- Joins the stern motor's can to the steering arms of a submersible.
- Datum: the motor's axis.
- Aft face meets the can: a ring 220 mm outside and 176 inside, with four M10 threads 20 mm deep on a 196 mm circle, at 45° to the vertical.
- Forward face meets two level stainless arms, each 20 mm thick and 140 mm wide. The gap between them is 24 mm, centred on the axis.
- Two 16 mm hoses, side by side at 18 mm centres, pass through above the arms.
- The pod's overhanging weight, doubled in a slam, gives 1.7 kN m.
- The can may flood.
- Yearly need: two.

A plain disc is enough, as the can needn't be sealed. It is 316, because the arms get welded to it, and 220 mm across to match the can.

The four screws sit 69 mm above and below the axis, so 1.7 kN m puts 12.3 kN on each pair. The arms end at 32 mm, which leaves a 37 mm lever and 456 N m in the plate. At 15 mm thick and about 210 mm wide there, that is 58 MPa. A 30 mm screw then still has 15 mm of thread in the can.

The hoses measure 34 mm across the pair, so they get one 40 mm hole. Its centre is 55 mm up, which puts its lower edge 3 mm above the top arm. On sharp rims the hoses would chafe as the pod steers, so both rims are rounded to 2 mm before the arms are welded on. That leaves 1 mm of flat above the top arm, so the weld along its upper side stops on either side of the hole. The blank is laser-cut, and the 11 mm screw holes are drilled in a jig.

The model, in build123d:

```python
"""Pod front. The motor's axis is Z, pointing aft from the forward face at z = 0; X points up."""

from functools import cache
from math import cos, radians, sin
from build123d import *

POD_FRONT = (130, 145)
POD_D = 220
POD_BOLT_R = 98
HOSE_WAY = 55
HOSE_RIM = 2  # rounds both rims of the hose hole, so that the hoses don't chafe
CLEAR = {3: 3.4, 5: 5.5, 6: 6.6, 8: 9, 10: 11, 12: 13.5, 16: 17.5, 20: 22}
Z = Vector(0, 0, 1)
UP = (Align.CENTER, Align.CENTER, Align.MIN)


def sind(a):
    return sin(radians(a))


def cosd(a):
    return cos(radians(a))


def ring(r, count, start=0):
    return [(r * cosd(start + 360 * k / count), r * sind(start + 360 * k / count)) for k in range(count)]


def bore(at, along, d, depth):
    with Locations(Plane(at, z_dir=along)):
        Cylinder(d / 2, depth, align=UP, mode=Mode.SUBTRACT)


def through(points, d, t):
    for u, v in points:
        bore((u, v, 0), Z, d, t)


def plate(shape, t, *holes):
    """A flat blank; holes are (diameter, centres)."""
    with BuildPart() as part:
        extrude(shape, t, dir=Z)
        for d, points in holes:
            through(points, d, t)
    return part.part


def disc(d, hole=0):
    with BuildSketch() as shape:
        Circle(d / 2)
        if hole:
            Circle(hole / 2, mode=Mode.SUBTRACT)
    return shape.sketch


@cache
def make_pod_front():
    with BuildPart() as part:
        add(plate(disc(POD_D), POD_FRONT[1] - POD_FRONT[0], (CLEAR[10], ring(POD_BOLT_R, 4, 45)), (40, [(HOSE_WAY, 0)])))
        fillet(part.edges().filter_by(GeomType.CIRCLE).sort_by_distance((HOSE_WAY, 0, 0))[:2], HOSE_RIM)
    return part.part


result = make_pod_front()
```
